- Guides a slide-in battery onto its plug inside a robot that bumps down kerbs. The plug's contacts must not feel the jolts.
- Battery: 200 wide, 180 long, 85 mm high, 5.4 kg, upper and lower edges chamfered 2 mm. It comes in from the rear, and the hatch closed behind it presses it forward through 3 mm foam, squeezed to 2 mm.
- Datum: the tops of four M3 posts; x from the middle, y rearward from the battery's front face. The posts are at x ±80, y 28 and 148.
- The opening that the battery comes through is 204 mm wide, from 1.3 to 89.3 mm high.
- The plug's nose, 36 × 12 mm, enters the battery's front 73 mm above the datum. Its flange hangs on two M4 studs 58 mm apart and floats 1 mm each way across the plug's axis, but only 0.2 mm along it.
- Dry, closed housing. One a robot, 100 a year.

What protects the contacts is a simple order of gaps: the battery must touch the tray before the plug runs out of float. The plug floats 1 mm, so I give the battery 0.5 mm at each side and under the hook. Lengthwise the plug has next to no float; there the hatch's foam presses the battery against the front wall. That isn't enough: the foam touches the battery in two strips of about 10 × 80 mm, and at some 50 kPa it pushes with 80 N, which holds 5.4 kg only up to 1.5 g. A harder jolt to the rear takes the battery off the wall and drags at the contacts. So the spacer sleeves on the plug's studs must be 1 mm longer. The plug then floats 1.2 mm lengthwise and goes along with the battery; to use that up, the foam would have to be crushed to 0.8 mm. The plug's contacts must still mate fully when it is pushed back that far, which its maker's data must show.

The tray is folded from 2.28 mm 5052 sheet. Two sides, 30 mm high, guide the battery. A front wall, 90 mm wide, stops it, carries the plug's studs, and folds back over the battery's top as a 20 mm hook, so that the front can't jump. The sheet's thickness also puts the battery's underside 2.3 mm above the posts, within the opening.

The plug's opening is 39 × 15 mm, which leaves 1.5 mm round the nose, more than its float. The bends' inner radius is 2.28 mm, and the battery's chamfers clear it.

Countersunk screws leave the floor smooth for sliding. Two large windows save weight between them.

The part in build123d (millimetres):

```python
"""Battery tray. Its sides guide the battery and its front wall hooks over it, closer than the plug (DOCK) floats: no jolt across the plug's axis reaches the contacts.

The origin is the robot's own: the posts' tops lie at z = 92, the battery's front face at y = 72, and y runs rearward.
"""

from build123d import *

Z = Vector(0, 0, 1)
BOTH = (1, -1)


def paired(*points):
    """Each point and its mirror image across the middle."""
    return [(s * u, v) for u, v in points for s in BOTH]


SHEET = 2.28
BEND_R = SHEET
CLEAR = {3: 3.4, 4: 4.5, 5: 5.5, 6: 6.6, 12: 12.3, 16: 16.2, 22: 22.3}
COUNTERSINK = {3: 6.7, 4: 9, 6: 13.4}  # ISO 10642
TUB_Y = (-295, 252)
TUB_Z = (80, 205)
BATTERY, BATTERY_POST, BATTERY_PLAY = (200, 180, 85), 12, 0.5
TRAY_Z = TUB_Z[0] + BATTERY_POST
BATTERY_Z, BATTERY_Y = TRAY_Z + SHEET, TUB_Y[1] - BATTERY[1]
TRAY_SCREWS, TRAY_WINDOWS = paired((80, 100), (80, 220)), [((s * 10, s * 68), (102, 226), 10) for s in BOTH]
DOCK_Z = 165
DOCK_NOSE = (36, 12)
DOCK_SCREW_X = 29
DOCK_FLOAT = 1


def bore(points, d, start, end, plane=Plane.XY, mode=Mode.SUBTRACT):
    """Round holes at points of a plane, between two distances from it."""
    with Locations(*[Location(plane) * Pos(u, v, (start + end) / 2) for u, v in points]):
        Cylinder(d / 2, abs(end - start), mode=mode)


def folded(points):
    """The section of a sheet with square bends: one face runs through the points, the metal lies to their left."""
    spots = [Vector(p) for p in points]
    lefts = [Z.cross((b - a).normalized()) * SHEET for a, b in zip(spots, spots[1:])]
    others = [spots[0] + lefts[0], *(p + a + b for p, a, b in zip(spots[1:], lefts, lefts[1:])), spots[-1] + lefts[-1]]
    with BuildSketch() as section:
        Polygon(*spots, *others[::-1], align=None)
        for spot, other, a, b in zip(spots[1:], others[1:], lefts, lefts[1:]):
            outer, inner = (spot, other) if a.cross(b).Z > 0 else (other, spot)
            fillet(section.vertices().sort_by_distance(inner)[0], BEND_R)
            fillet(section.vertices().sort_by_distance(outer)[0], BEND_R + SHEET)
    return section.sketch


def rounded(points, radius):
    with BuildSketch() as outline:
        Polygon(*points, align=None)
        fillet(outline.vertices(), radius)
    return outline.sketch


def pad(us, vs, radius):
    """A rounded rectangle between two values on each axis."""
    return rounded([(us[0], vs[0]), (us[1], vs[0]), (us[1], vs[1]), (us[0], vs[1])], radius)


half, front, corner, hook = BATTERY[0] / 2 + BATTERY_PLAY + SHEET, BATTERY_Y - SHEET, BEND_R + SHEET, BATTERY_Z + BATTERY[2] + BATTERY_PLAY + SHEET
with BuildPart() as tray:
    with BuildSketch(Plane.XZ.offset(-front - corner - 3)):
        add(folded([(-half, TRAY_Z + 30), (-half, TRAY_Z), (half, TRAY_Z), (half, TRAY_Z + 30)]))
    extrude(amount=-(BATTERY[1] - 12))
    with BuildSketch(Plane.YZ):
        add(folded([(front + 20, hook), (front, hook), (front, TRAY_Z), (front + 20, TRAY_Z)]))
    extrude(amount=45, both=True)
    with BuildSketch(Plane.XY.offset(TRAY_Z)):
        add([pad(*window) for window in TRAY_WINDOWS])
    extrude(amount=SHEET, dir=Z, mode=Mode.SUBTRACT)
    with BuildSketch(Plane.XZ.offset(-front)), Locations((0, DOCK_Z)):
        RectangleRounded(*(size + 2 * DOCK_FLOAT + 1 for size in DOCK_NOSE), 1.5)
    extrude(amount=-SHEET, mode=Mode.SUBTRACT)
    bore(paired((DOCK_SCREW_X, DOCK_Z)), 4, -front, -BATTERY_Y, Plane.XZ)
    with Locations(*[(*at, BATTERY_Z) for at in TRAY_SCREWS]):
        CounterSinkHole(CLEAR[3] / 2, COUNTERSINK[3] / 2, SHEET, counter_sink_angle=90)

result = tray.part
```
